Cables reach a gantry's slide by an energy chain on top of the boom. A mast beside the boom leads the chain's end down to the slide. We need the piece that joins mast and slide.

- Datum: the arm's axis on the slide, with x along the boom and z up from the slide's underside.
- The slide is a steel plate 29.6 thick. Its edge lies at y = 225, from x = −590 to 260.
- The mast is a steel tube, 120 (x) × 60 (y), centred at (−400, 360). It stands upright.
- The chain pulls with about 200 N along x, 0.73 m up.
- A fixed sheet guard hangs at y = 238 to 240, down to z = 20.6, along the whole travel. Nothing may touch it.
- Quantity: 30 a year.

The guard settles the shape: whatever joins slide and mast must pass below z = 20.6. A flat plate at the level of the slide's underside does that. At 12 mm thick it leaves 8.6 mm under the guard, where a rib on top would hit it.

The chain's pull twists the plate with 200 N × 0.73 m = 146 N m. Where it joins the slide, about 250 wide and 12 thick, that gives 3 × 146,000 / (250 × 12²) = 12 MPa, so strength is no concern.

I laser-cut it from S355, 300 × 175, and weld it edge to edge to the slide along about 250 mm. It reaches 10 mm past the mast on its two nearest sides, which leaves room for the weld round the tube. The corners have a radius of 5.

CAD program (FreeCAD, mm):

```python
"""Chain outrigger."""

import FreeCAD as App
import Part
from FreeCAD import Vector

SLIDE_HALF = 225
OUTRIGGER, OUTRIGGER_X = (300, 175, 12), -480

plate = Part.makeBox(*OUTRIGGER, Vector(OUTRIGGER_X - OUTRIGGER[0] / 2, SLIDE_HALF, 0))
corners = [e for e in plate.Edges if abs(e.Vertexes[0].Z - e.Vertexes[-1].Z) > 1]

result = plate.makeFillet(5, corners)
Part.show(result)
```
